Each of a spraying drone's four arms ends in a 52 mm carbon tube, and this is the upper half of the clamp that seats the motor on it. Heights count from the tube's axis and the other sizes from the motor's axis, in mm. The motor's flat foot lies at height 60, with a spigot of 52 diameter that reaches down to 44, and below it the head of the shaft's screw, 18 across, turns with the rotor and reaches down to 34.5; four M6 bolts rise from the clamp's lower half, which meets this one at height 0, into the foot at ±24 along and ±34 across the tube; an 8.1 cross hole through the tube marks the motor's position and tilt; and a guard is screwed on from both sides with M5 at height 40, its bushes 41.6 out. The rotor lifts 620 N and twists with up to 52 N m, in corrosive spray. Yearly need: 12,000.

At 12,000 a year an A380 die casting beats a milled block, and most of this part can be hollow.

The bore is 52.2 mm, which leaves 0.1 mm all round for glue. The lower face lies exactly at the tube's axis, so the two halves close metal to metal and the bolts can't crush the carbon. A cast peg stands in the tube's cross hole and sets place and tilt without a jig. The twist is held over 64 mm of tube. The pressure grows from the middle toward both ends, so the couple's lever is two thirds of that, 43 mm, and its forces are 52/0.043 = 1,200 N: at most 1.5 MPa on the carbon, which is little.

From above, the casting is pocketed down to a shell about 4 mm thick over the tube, whose top at height 30 stays 4.5 mm clear of the shaft's turning screw. Material stays round the four cored bolt holes and in the outer walls. The pocket's 52.3 mm mouth centres the motor's spigot. The body is 84 mm wide, which brings its tapped sides up to the guard's bushes. A coat keeps the aluminium apart from the carbon, which would corrode it when wet.

CAD program (CadQuery, mm):

```python
"""Motor mount."""

import cadquery as cq

TUBE_D = 52
TUBE_WALL = 2.5
MOUNT_BOLTS = [(x, y) for x in (-24, 24) for y in (-34, 34)]
MOUNT_TOP = 60
MOUNT_BORE, PEG_D, FOOT_PILOT = TUBE_D + 0.2, 8, 52  # the glue's play, the pegs in the tube, and the motor's spigot
GUARD_SCREW_D, GUARD_SCREW_Z = 5, 40


def tube_room(d=TUBE_D):
    return cq.Workplane("YZ").circle(d / 2).extrude(130, both=True)


MOUNT_PLAN = cq.Sketch().rect(64, 84).vertices().fillet(8)


def tube_peg():
    """It stands in the tube's cross hole, and sets the motor's place and roll."""
    return (
        cq.Workplane("XY")
        .workplane(offset=TUBE_D / 2 + 1)
        .circle((PEG_D + 0.1) / 2)
        .extrude(-(TUBE_WALL + 2), taper=1.5)
    )


def top_slot(points, floor):
    """A drafted pocket with rounded corners, from the top down to floor."""
    plan = cq.Sketch().polygon([*points, points[0]]).vertices().fillet(2)
    return (
        cq.Workplane("XY")
        .workplane(offset=MOUNT_TOP)
        .placeSketch(plan)
        .extrude(floor - MOUNT_TOP, taper=0.7)
    )


def motor_mount_casting():
    """Mount and cap are glued to the tube and close metal to metal, so that the bolts squeeze no carbon."""
    mount = cq.Workplane("XY").placeSketch(MOUNT_PLAN).extrude(MOUNT_TOP, taper=0.7)

    slots = (
        top_slot([(4.5, 30), (16.5, 25.5), (16.5, 38), (4.5, 38)], 26)
        .union(top_slot([(28.3, 11), (28.3, 27), (19.5, 27), (19.5, 22.5)], 19))
        .mirror("YZ", union=True)
        .mirror("XZ", union=True)
    )
    pocket = (
        cq.Workplane("XY")
        .workplane(offset=MOUNT_TOP)
        .circle((FOOT_PILOT + 0.3) / 2)
        .extrude(19 - MOUNT_TOP, taper=0.7)
        .union(slots)
        .cut(tube_room(TUBE_D + 8))
    )

    bolts = (
        cq.Workplane("XY")
        .workplane(offset=MOUNT_TOP + 1)
        .pushPoints(MOUNT_BOLTS)
        .circle(4)
        .extrude(-(MOUNT_TOP + 2), taper=0.6)
    )

    foot_plan = cq.Sketch().rect(34, 8.5).vertices().fillet(2)
    foot_pocket = (
        cq.Workplane("XY")
        .workplane(offset=-0.5)
        .placeSketch(foot_plan)
        .extrude(20.5, taper=1)
    )

    return (
        mount.cut(pocket)
        .cut(tube_room(MOUNT_BORE))
        .cut(bolts)
        .cut(foot_pocket.translate((0, 34.25, 0)))
        .cut(foot_pocket.translate((0, -34.25, 0)))
        .union(tube_peg())
    )


# the guard's screws, tapped through both end walls into the pocket
guard_screws = (
    cq.Workplane("XZ")
    .center(0, GUARD_SCREW_Z)
    .circle(GUARD_SCREW_D / 2)
    .extrude(50, both=True)
)

result = motor_mount_casting().cut(guard_screws)
```
